Design the cover for an opening in the top of a drone's centre wing, through which the crew reaches the main wing plug. It comes off whenever the wing does.

u is measured forward from the trailing edge, y from the centre.
- Opening: 188 (u) x 192 (y), centred at u = 203, corner radius 6, in a skin 0.8 thick. The cover lies flush.
- Inside height of the skin: 25.7 at u = 124, 31.3 at 166, 32.7 at 207 and 248, 31.3 at 290.
- A ledge supports the edges from below, 6 wide at the front and sides and 16 at the rear.
- Two fixed catches at y = ±54 lap 14 mm over the front edge.
- Two M3 threads at u = 118, y = ±56.
- Two upright stiffening strips are bonded underneath at y = ±54.
- Suction at 3 g: 26 N. Outdoors, light rain. 150 a year.

The cover continues the wing's top surface, so it gets the same curve and thickness: polycarbonate sheet, 0.8 mm, formed over a tool, trimmed on the router and painted.

All round I leave a gap of 0.8 mm, which makes it 186.4 x 190.4 mm with 5.2 mm corners. The gap lets it tilt slightly and slide forward under the two catches. These hold the front edge, so only the rear needs screws. Two holes of 3.4 mm sit 8 mm from the rear edge.

A sheet this thin would bulge under 26 N of suction if it were held at its edges alone. The bonded strips take that bending. They run fore and aft at y = ±54, nearly in line with the screws at ±56 and exactly in line with the catches, so the load goes straight from strip to fastening. The sheet itself needs no ribs or beads.

CAD program (FreeCAD, mm):

```python
"""Wing hatch."""

import math

import FreeCAD as App
import Part
from FreeCAD import Vector

WING_SKIN = 0.8
SEAM = 0.09  # each half shell ends this far from its parting: half the glue line
HATCH_GAP = 0.8
ROOT_Y = 140
ROOT_CHORD = 414
UPPER = ((0, 0), (0.5, 1.25), (2, 2.7), (5, 4.45), (10, 6.3), (20, 8.4), (30, 9.1), (40, 9.15), (50, 8.7), (60, 7.75), (70, 6.2))
UPPER_ROOT = ((0, 0), (0.5, 1.15), (2, 2.4), (5, 3.8), (10, 5.2), (20, 6.8), (30, 7.55), (40, 7.9), (50, 7.9), (60, 7.55), (70, 6.2))
WING_HATCH_U, WING_HATCH_L, WING_HATCH_W = 203, 188, 192
WING_HATCH_SCREW_U = 118
WING_HATCH_SCREW_Y = 56


def drilled(solid, places, diameter, depth=4):
    """Holes through a skin along its normal."""
    for point, normal in places:
        solid = solid.cut(Part.makeCylinder(diameter / 2, 2 * depth, point - normal * depth, normal))
    return solid


def foil(table, chord):
    """Points (u, height) from the nose to where the straight part begins."""
    return [(chord * (1 - x / 100), chord * z / 100) for x, z in table]


def spline(points, ways, knots):
    """A smooth cubic through the points at the given knots, with the given derivatives at its ends."""
    steps = [b - a for a, b in zip(knots, knots[1:])]
    rows = [(0, ways[0])]
    for i in range(1, len(points) - 1):
        a, b = steps[i - 1], steps[i]
        factor, known = rows[-1]
        pivot = 2 * (a + b) - b * factor
        pull = (points[i] - points[i - 1]) * (3 * b / a) + (points[i + 1] - points[i]) * (3 * a / b)
        rows.append((a / pivot, (pull - known * b) * (1 / pivot)))
    slopes = [ways[1]]
    for factor, known in reversed(rows):
        slopes.append(known - slopes[-1] * factor)
    slopes.reverse()

    poles = [points[0]]
    for i, step in enumerate(steps):
        poles.append(points[i] + slopes[i] * (step / 3))
        poles.append(points[i + 1] - slopes[i + 1] * (step / 3))
    poles.append(points[-1])
    curve = Part.BSplineCurve()
    curve.buildFromPolesMultsKnots(poles, [4] + [2] * (len(knots) - 2) + [4], knots, False, 3)
    return curve


def flank(points, y, out=0):
    """One side of a section at y, as a curve and a line, moved outward by out."""
    rise = math.atan2(points[-1][1], points[-1][0])
    turns = [-math.pi / 2, *(math.atan2(a[1] - b[1], a[0] - b[0]) for a, b in zip(points, points[2:])), rise]
    moved = [Vector(u - out * math.sin(t), y, SEAM + h + out * math.cos(t)) for (u, h), t in zip(points, turns)]
    knots = [0.0]
    for a, b in zip(UPPER, UPPER[1:]):
        knots.append(knots[-1] + math.dist(a, b) / 100)
    ways = [Vector(0, 0, points[1][1] / knots[1] * 1.1), Vector(-math.cos(rise), 0, -math.sin(rise)) * points[0][0]]
    end = Vector(0, y, SEAM + out / math.cos(rise))
    return spline(moved, ways, knots), Part.LineSegment(moved[-1], end)


def skin_section(points, y, wall=WING_SKIN):
    outer, inner = flank(points, y, wall), flank(points, y)
    edges = [
        outer[0].toShape(),
        outer[1].toShape(),
        Part.makeLine(outer[1].EndPoint, inner[1].EndPoint),
        inner[1].toShape(),
        inner[0].toShape(),
        Part.makeLine(inner[0].StartPoint, outer[0].StartPoint),
    ]
    return Part.Face(Part.Wire(edges))


def centre_body():
    """The upper skin between the root sections, where the chord is constant."""
    return skin_section(foil(UPPER_ROOT, ROOT_CHORD), -ROOT_Y).extrude(Vector(0, 2 * ROOT_Y, 0))


def wing_hatch_block(gap=0, height=60):
    length, width = WING_HATCH_L - 2 * gap, WING_HATCH_W - 2 * gap
    block = Part.makeBox(length, width, height, Vector(WING_HATCH_U - length / 2, -width / 2, 0))
    return block.makeFillet(6 - gap, [e for e in block.Edges if e.BoundBox.ZLength > height / 2])


def wing_hatch_spots():
    """Points on top of the straight part of the skin, each with the normal there."""
    u, h = foil(UPPER_ROOT, ROOT_CHORD)[-1]
    rise = math.atan2(h, u)
    z = SEAM + WING_SKIN / math.cos(rise) + WING_HATCH_SCREW_U * math.tan(rise)
    normal = Vector(-math.sin(rise), 0, math.cos(rise))
    return [(Vector(WING_HATCH_SCREW_U, y, z), normal) for y in (WING_HATCH_SCREW_Y, -WING_HATCH_SCREW_Y)]


hatch = centre_body().common(wing_hatch_block(HATCH_GAP))
hatch = drilled(hatch, wing_hatch_spots(), 3.4)

result = hatch
Part.show(result)
```
